- Carries the battery at the rear of a field rover: 22 kg, 400 x 250 x 204 mm.
- Datum: the rear rail's centre line, at the machine's middle. x runs along the rail, y forward.
- Supports, level with each other: the rail's top, 40 mm wide, with M8 fixings anywhere along it; and a 25 mm round spacer with an M8 screw at x = 0, y = 232.
- The pack's middle lies at x = 72, y = 85, its long side along the rail.
- Two 30 mm straps, at x = -100 and 160, go round pack, shelf and rail.
- Jolts of 3 g; dew and mud from the wheels.
- The pack is lifted out by hand for charging.
- 3 a year.

The pack needs a broad, flat seat that doesn't wear its case. Plywood does that, and the router cuts it in one setting. Paint keeps the dew out.

Three screws hold it: two on the rail at x = -250 and 300, one on the spacer. The pack's weight falls inside that triangle, so the shelf can't tip even with the straps off. All three 9 mm holes lie outside the pack's footprint, so it sits flat and no screw head rubs it.

At 3 g the load is about 650 N, on a span of 232 mm. That bends the board with 35 N m, only about 1 MPa over its full width. I still use 18 mm, because the front rests on a single small spacer and the load has to spread to it from the pack's corners.

The board is 600 x 310 mm, which leaves at least 20 mm round the pack on every side for setting it down. Its corners have a 10 mm radius.

The part in build123d (millimetres):

```python
"""Battery shelf. Its underside is z = 0. x is the brief's, but y counts from the machine's middle toward the rear: the rear rail's centre line is y = 730."""

from build123d import *

PROFILE = 40
HALF = PROFILE / 2
CLEAR = {3: 3.4, 4: 4.5, 5: 5.5, 6: 6.6, 8: 9, 10: 11, 14: 15.5}  # clearance holes
FRAME_Y = 750  # outer faces of the end rails
RAIL_Y = FRAME_Y - HALF
DECK_R = 10
SHELF = (600, 310)
SHELF_AT = (10, 635)
SHELF_T = 18
SHELF_SCREWS = (-250, 300)
SHELF_POST_Y = 498
SHELF_OUTLINE = [(SHELF_AT[0] + a * SHELF[0] / 2, SHELF_AT[1] + b * SHELF[1] / 2) for a, b in ((-1, -1), (1, -1), (1, 1), (-1, 1))]
SHELF_HOLES = {CLEAR[8]: [(x, RAIL_Y) for x in SHELF_SCREWS] + [(0, SHELF_POST_Y)]}


def deck_outline(corners):
    with BuildSketch() as outline:
        Polygon(*corners, align=None)
        fillet(outline.vertices(), DECK_R)
    return outline.sketch


corners = SHELF_OUTLINE
thick = SHELF_T
holes = SHELF_HOLES

with BuildPart() as board:
    extrude(deck_outline(corners), thick, dir=(0, 0, 1))
    for d, places in holes.items():
        with Locations(*places):
            Hole(d / 2)

result = board.part
```
